The electronics of a climbing robot stand on a base plate 476 mm long and 8 thick, between two side frames whose inner faces are 300 mm apart. This part closes the top, front and rear. From the middle of the plate's top face, the frames' outline reaches 240 mm fore and aft and 160 up, with 34 mm corners, and soft seals on the frames start 0.4 mm inside that outline. So do a seal along the plate's rear edge and one at the front, which a bulkhead backs and which closes the opening round whatever passes through it. M4 threads in the plate's front and rear edges lie 4 mm down and 125 either side. At the front, two uprights and a cable bundle need an opening 140 wide and 112 high. At the rear, two 15 mm brackets pass 80 either side, directly under the plate. An M5 earth screw sits at the rear, 30 to the right and 20 up. Rain and dust; often opened. 50 a year.

Service needs one piece that lifts off after a few screws, so front, top and rear are a single strip of 2 mm 5052, laser-cut, rolled at two corners and painted. At this volume a drawn lid would never repay its tool.

The outside follows the frames' outline: 480 long, 160 high, with 34 mm corners. The inner face then lies 2 mm in, and presses the seals by 1.6 mm all the way round, corners included, as long as the sheet stays flat. Held down by the screws at the legs' feet alone, the top wouldn't. Soft sponge squeezed by a quarter pushes back with some 20 kPa, or 0.22 N/mm along both edges together. Over the 412 mm between the bends that load would bow the sheet by 1.2 mm with rigid ends and 5.9 mm with hinged ones, and the middle of the top would lose about half its squeeze or more. So the top has two 4.5 mm holes, halfway along and 15 mm in from each edge, for M4 screws with sealing washers into lugs on the frames; the bow then stays under 0.2 mm. The lugs are asked of the frames' designer: one on each inner face, stepped to pass under the seal, with its top 158 mm above the plate's top face, where the sheet comes to rest, and an M4 thread 15.5 mm in from the frame. The strip is 299 mm wide, which leaves 0.5 mm to each frame.

Both legs run 3 mm below the base plate, covering its edge, and take two M4 screws each. The front leg is notched 142 wide and up to 113 above the plate's top face, so it passes over the uprights and cables without unplugging anything. The rear leg has two 17 mm slots that clear the brackets by 1 mm. One 5.5 mm hole at the rear takes the earth screw. Round it the inner face is masked from the paint, so that the earth wire's lug bears on bare metal.

The part in CadQuery (millimetres):

```python
"""Box cover, in the robot's coordinates: x forward, y to the left, z up. The middle of the base plate's top face lies at (-352, 0, 195)."""

import cadquery as cq

COVER_GAP = 0.5  # between a bent cover and its neighbour
CLEAR = {2.5: 2.9, 3: 3.4, 4: 4.5, 5: 5.5, 6: 6.6, 8: 9, 10: 11, 12: 13.5}
BOX_REAR, BOX_FRONT, BOX_FLOOR, BOX_TOP, BOX_HALF, BOX_CORNER = -592, -112, 195, 355, 170, 34
BASE_THICK, BOX_SHEET = 8, 2
BASE_Z = BOX_FLOOR - BASE_THICK
FRAME_THICK = 20
COVER_HALF = BOX_HALF - FRAME_THICK - COVER_GAP
NOTCH_HALF, NOTCH_TOP = 71, 308  # for the two uprights, and the cables between them
HANDLE_Y = 80
HANDLE_BRACKET_THICK = 15
COVER_EARTH = (-30, 215)

COVER_SCREWS = (-125, 125)
TOP_SCREW_INSET = 15  # from the top's long edges, clear of the seals
COVER_TOP_PLACES = [((BOX_REAR + BOX_FRONT) / 2, side * (COVER_HALF - TOP_SCREW_INSET)) for side in (-1, 1)]  # into lugs on the frames, against the seals' push
BOX_COVER_PLACES = [(y, BASE_Z + BASE_THICK / 2) for y in COVER_SCREWS]


def make_box_cover():
    bottom = BASE_Z - 3
    bend_z = BOX_TOP - BOX_CORNER
    cover = (
        cq.Workplane("XZ")
        .moveTo(BOX_FRONT, bottom)
        .lineTo(BOX_FRONT, bend_z)
        .tangentArcPoint((BOX_FRONT - BOX_CORNER, BOX_TOP), relative=False)
        .lineTo(BOX_REAR + BOX_CORNER, BOX_TOP)
        .tangentArcPoint((BOX_REAR, bend_z), relative=False)
        .lineTo(BOX_REAR, bottom)
        .lineTo(BOX_REAR + BOX_SHEET, bottom)
        .lineTo(BOX_REAR + BOX_SHEET, bend_z)
        .tangentArcPoint((BOX_REAR + BOX_CORNER, BOX_TOP - BOX_SHEET), relative=False)
        .lineTo(BOX_FRONT - BOX_CORNER, BOX_TOP - BOX_SHEET)
        .tangentArcPoint((BOX_FRONT - BOX_SHEET, bend_z), relative=False)
        .lineTo(BOX_FRONT - BOX_SHEET, bottom)
        .close()
        .extrude(COVER_HALF, both=True)
    )
    front = cq.Workplane("YZ", origin=(BOX_FRONT, 0, 0))
    rear = cq.Workplane("YZ", origin=(BOX_REAR, 0, 0))
    top = cq.Workplane("XY", origin=(0, 0, BOX_TOP))

    notch = front.rect(2 * NOTCH_HALF, 2 * NOTCH_TOP).extrude(-5).edges("|X").fillet(6)
    handle_slots = (
        rear.pushPoints([(-HANDLE_Y, 0), (HANDLE_Y, 0)])
        .rect(HANDLE_BRACKET_THICK + 2, 2 * BASE_Z + 2)
        .extrude(5)
    )
    base_screws = rear.pushPoints(BOX_COVER_PLACES).circle(CLEAR[4] / 2).extrude(BOX_FRONT - BOX_REAR)
    top_screws = top.pushPoints(COVER_TOP_PLACES).circle(CLEAR[4] / 2).extrude(-BOX_SHEET)
    earth = rear.center(*COVER_EARTH).circle(CLEAR[5] / 2).extrude(BOX_SHEET)

    return cover.cut(notch).cut(handle_slots).cut(base_screws).cut(top_screws).cut(earth)


result = make_box_cover()
```
